In a screw terminal for 1 to 25 mm² wires, this part is drawn forward by an M5 x 0.8 screw and squeezes the wire against the back of a fixed copper tail, 7 mm wide and 0.8 mm thick. The datum is the screw's axis at the tail's front face. The screw turns in place at up to 2.5 N m, clamping with about 2,500 N. The wire enters lengthwise from the outer end through a throat 7 mm wide and 7.2 mm deep behind the tail. The part slides in a pocket 11.6 mm wide and 7.5 mm long, centred on the screw, reaching 9.7 mm behind the datum. A recess 5.8 mm wide at the outer end reaches 6.05 mm out and 14.4 mm behind. When clamped, no gap over 1 mm may let a wire in behind the part. Quantity: 600,000 a year.

The clamp force has to pass round the wire, so the part is a closed frame. Folding it from 1.5 mm strip is quick at 600,000 a year. The strip is a boron steel, 22MnB5, bought soft-annealed. After folding and tapping it is hardened and tempered to a yield of at least 1,000 MPa, which also protects the thread. Zinc plating stops rust.

The ends lap under the screw head's side, giving 3 mm of thread, or 3.8 turns; one layer would give under two. The frame is 8.2 mm wide inside, clear of the tail, and opens 7.2 mm behind it. At 11.2 mm outside, it cannot turn in its pocket.

An apron 5.4 mm wide is bent back from the floor's outer end. It covers 6.2 mm of the 7.2 mm throat when the cage is drawn up, leaving 1 mm.

Each side carries 1,250 N on 7 x 1.5 mm, or 119 MPa. The floor is the weak place, and it decides the steel: a wire bearing only at mid-span gives about 980 MPa in bending, even if the sides hold the floor's ends rigid. Plain DC01 strip yields at 280 MPa at most, so a floor of it would bend for good. The sides give a little, so even the hardened floor yields at its surface and may take a slight set, but it does not fold: for that it must yield right through at its middle and both ends. Over the 9.7 mm between the sides' middles, 2,500 N asks 2,500 x 9.7 / 8 = 3,030 N mm of each place, and 7 x 1.5 mm at 1,000 MPa bears 1,000 x 7 x 1.5² / 4 = 3,940 N mm. DC01 would bear only 1,100 N mm. Zinc plating can make steel this hard crack under load, so the cages are baked straight after plating. Full torque must still be tested.

The part in CadQuery (millimetres):

```python
"""Cage. A folded frame, threaded through its lapped ends: the screw draws its floor, and the wire on it, against the tail"""

import cadquery as cq

THREAD = 5
CONTACT_T = 0.8
# 22MnB5 strip, hardened and tempered after folding and tapping to yield at 1000 MPa or more, then zinc plated and baked
CAGE_T, CAGE_R, CAGE_LONG, MOUTH, CAGE_TRAVEL = 1.5, 0.8, 7, 8.2, 7.2
CAGE_SIDE, CAGE_FLOOR, CAGE_NUT = (MOUTH + CAGE_T) / 2, CONTACT_T + CAGE_TRAVEL + CAGE_T / 2, 2 * CAGE_T + 0.02
CAGE = [
    (-CAGE_SIDE, -CAGE_NUT),
    (CAGE_SIDE + CAGE_T / 2, -CAGE_NUT),
    (CAGE_SIDE + CAGE_T / 2, CAGE_FLOOR + CAGE_T / 2),
    (-CAGE_SIDE - CAGE_T / 2, CAGE_FLOOR + CAGE_T / 2),
    (-CAGE_SIDE - CAGE_T / 2, -CAGE_T),
    (MOUTH / 2 - CAGE_R, -CAGE_T),
    (MOUTH / 2 - CAGE_R, 0),
    (-MOUTH / 2, 0),
    (-MOUTH / 2, CAGE_FLOOR - CAGE_T / 2),
    (MOUTH / 2, CAGE_FLOOR - CAGE_T / 2),
    (MOUTH / 2, CAGE_T - CAGE_NUT),
    (-CAGE_SIDE, CAGE_T - CAGE_NUT),
]
APRON_WIDE, APRON_LONG, APRON_UP = 5.4, CAGE_TRAVEL - 1, (CAGE_LONG + CAGE_T) / 2 + CAGE_R + 0.05
APRON = [
    (CAGE_FLOOR - CAGE_T / 2, 0),
    (CAGE_FLOOR - CAGE_T / 2, APRON_UP + CAGE_T / 2),
    (CAGE_FLOOR - CAGE_T / 2 + APRON_LONG, APRON_UP + CAGE_T / 2),
    (CAGE_FLOOR - CAGE_T / 2 + APRON_LONG, APRON_UP - CAGE_T / 2),
    (CAGE_FLOOR + CAGE_T / 2, APRON_UP - CAGE_T / 2),
    (CAGE_FLOOR + CAGE_T / 2, 0),
]

# the bends: CAGE_R inside, and a thickness more outside
frame = (
    cq.Workplane("XY")
    .polyline(CAGE)
    .close()
    .extrude(CAGE_LONG / 2, both=True)
    .edges("|Z")
    .filter(lambda e: abs(abs(e.Center().x) - MOUTH / 2) < 1e-3)
    .fillet(CAGE_R)
    .edges("|Z and (>X or <X)")
    .fillet(CAGE_R + CAGE_T)
)

# the apron shuts the entry behind the floor
apron = (
    cq.Workplane("YZ")
    .polyline(APRON)
    .close()
    .extrude(APRON_WIDE / 2, both=True)
    .edges(cq.selectors.NearestToPointSelector((0, CAGE_FLOOR + CAGE_T / 2, APRON_UP - CAGE_T / 2)))
    .fillet(CAGE_R)
    .edges("|X and <Y and >Z")
    .fillet(CAGE_R + CAGE_T)
)

thread = cq.Workplane("XZ").circle(THREAD / 2).extrude(CAGE_NUT)

result = frame.union(apron).cut(thread)
```
